Design the gear that takes a toy motor's drive round a right angle, turning loose on a 2.0 mm steel shaft at about 2,000 rpm, dry, with up to 0.28 mN·m. Measured along that shaft from the motor's axis, a fixed boss ends at −6.3 mm and the next gear on the shaft begins at +3.3 mm, with a ring of 4.3 mm inner diameter hanging back to +2.6 mm. The motor's pinion has 9 teeth (module 0.45, 20°, profile shift 0.4, tip radius 2.6 mm), lies 5.9 to 8.9 mm from the shaft and must be geared down 4:1; a 40-tooth wheel of module 0.45 and shift −0.4, at 11.25 mm centres and from +0.65 to +1.85 mm, is then driven at 4:1. Yearly need: 100,000.

Both reductions fit in one piece: a crown of 36 teeth and a pinion of 10. Acetal suits dry running, and the shape moulds with a simple parting on the back of the disc.

The crown's teeth lie between radii 7.8 and 8.7 mm, within the motor pinion's length. Their flanks change along the radius, because the rolling speed does. The roots are 2.85 mm from the motor's axis, which leaves 0.25 mm under the pinion's tips.

Tooth pressure pushes the gear away from the motor, so a 3.7 mm hub runs against the boss and sets the mesh. The next gear, 0.1 mm away and with 0.1 mm of end play itself, would let it float back by about 0.2 mm, less than the room under the teeth, but the flanks meet first: at the crown's outer ends they slope 29°, and their play of 0.05 mm a side is used up after 0.05 / tan 29° = 0.09 mm. Dry acetal sticks only below about 19° (friction 0.35), so the flanks push the gear back toward the boss and it can't jam.

The 10-tooth pinion has a shift of 0.4 against undercut and runs up to +2.2 mm, past the wheel's face. From there a 3.7 mm hub continues inside the next gear's ring to +3.2 mm and keeps that gear off the motor's pinion. The bore is 2.1 mm.

The model, in CadQuery:

```python
"""Red gear."""

import math
import cadquery as cq


def polar(length, angle):
    return (length * math.cos(math.radians(angle)), length * math.sin(math.radians(angle)))


PRESSURE_ANGLE = 20
FINE = 0.45
PINION_TEETH = (10, FINE, 0.4, 2.8, 1.87, 0.05)
MOTOR_TEETH = (9, FINE, 0.4, 2.6, 1.5, 0.0)
CROWN_COUNT = 36
RIGHT_BOSS_Z = 6.3
RED_Z = (0.02 - RIGHT_BOSS_Z, 3.2)  # the teeth push it onto the fixed boss; its long hub keeps the next gear on the shaft off the motor pinion
RED_TEETH_Z = 2.2
CROWN_BACK_Z, CROWN_ROOT_Z, CROWN_TIP_Z, CROWN_RADII = -4.05, -2.85, -1.75, (7.8, 8.7)
GEAR_BORE_D, THRUST_D = 2.1, 3.7


def turned(profile):
    """A solid of revolution about the Z axis, from (radius, z) points."""
    return cq.Workplane("XZ").polyline(profile).close().revolve(360, (0, 0, 0), (0, 1, 0))


def bore(d, start, end, lead):
    """A hole from start to end with a lead-in at both ends."""
    r = d / 2
    return turned([(0, start), (r + lead, start), (r, start + lead), (r, end - lead), (r + lead, end), (0, end)])


def half_tooth(teeth, radius):
    """Half the angle of an involute tooth at a radius, in degrees; under the base circle the flank is radial."""
    count, module, shift, _, _, thinning = teeth
    alpha = math.radians(PRESSURE_ANGLE)
    base = count * module / 2 * math.cos(alpha)
    rolled = math.acos(base / max(radius, base))
    at_pitch = (module * (math.pi / 2 + 2 * shift * math.tan(alpha)) - thinning) / (count * module)
    return math.degrees(at_pitch + math.tan(alpha) - alpha - math.tan(rolled) + rolled)


def gear_outline(teeth, z=0.0):
    """Involute teeth, one centred on the X axis."""
    count, module, _, tip, root, _ = teeth
    base = count * module / 2 * math.cos(math.radians(PRESSURE_ANGLE))
    foot = base if base > root + 0.15 else root
    middle = (foot + tip) / 2

    def flank(radius, side, index):
        return polar(radius, 360 * index / count + side * half_tooth(teeth, radius))

    outline = cq.Workplane("XY", origin=(0, 0, z)).moveTo(*flank(root, -1, 0))
    for k in range(count):
        if k > 0:
            outline = outline.lineTo(*flank(root, -1, k))
        if foot > root:
            outline = outline.lineTo(*flank(foot, -1, k))
        outline = (
            outline
            .threePointArc(flank(middle, -1, k), flank(tip, -1, k))
            .threePointArc(flank(tip, 0, k) if False else polar(tip, 360 * k / count), flank(tip, 1, k))
            .threePointArc(flank(middle, 1, k), flank(foot, 1, k))
        )
        if foot > root:
            outline = outline.lineTo(*flank(root, 1, k))
    return outline.close()


def crown_tooth_section(radius):
    """The rack tooth that the motor pinion's flanks touch at this radius of the crown gear."""
    count, module = MOTOR_TEETH[:2]
    rolling = radius * count / CROWN_COUNT
    slope = math.tan(math.acos(count * module / 2 * math.cos(math.radians(PRESSURE_ANGLE)) / rolling))
    half = rolling * math.radians(180 / count - half_tooth(MOTOR_TEETH, rolling)) - 0.05
    tip, root = (half - (z + rolling) * slope for z in (CROWN_TIP_Z, CROWN_ROOT_Z))
    tip = min(tip, 0.17)
    points = [(-root, CROWN_ROOT_Z), (root, CROWN_ROOT_Z), (tip, CROWN_TIP_Z), (-tip, CROWN_TIP_Z)]
    return cq.Wire.makePolygon([cq.Vector(radius, y, z) for y, z in points], close=True)


tooth = cq.Solid.makeLoft([crown_tooth_section(radius) for radius in CROWN_RADII], True)
crown = cq.Workplane("XY").polarArray(0, 0, 360, CROWN_COUNT).eachpoint(lambda place: tooth.moved(place))

rim, hub = CROWN_RADII[1] + 0.05, THRUST_D / 2
gear = (
    turned([(0, RED_Z[0]), (hub, RED_Z[0]), (hub, CROWN_BACK_Z), (rim, CROWN_BACK_Z), (rim, CROWN_ROOT_Z), (hub, CROWN_ROOT_Z), (hub, RED_Z[1]), (0, RED_Z[1])])
    .union(gear_outline(PINION_TEETH, CROWN_ROOT_Z).extrude(RED_TEETH_Z - CROWN_ROOT_Z))
    .union(crown)
    .cut(bore(GEAR_BORE_D, *RED_Z, lead=0.2))
)

result = gear
```
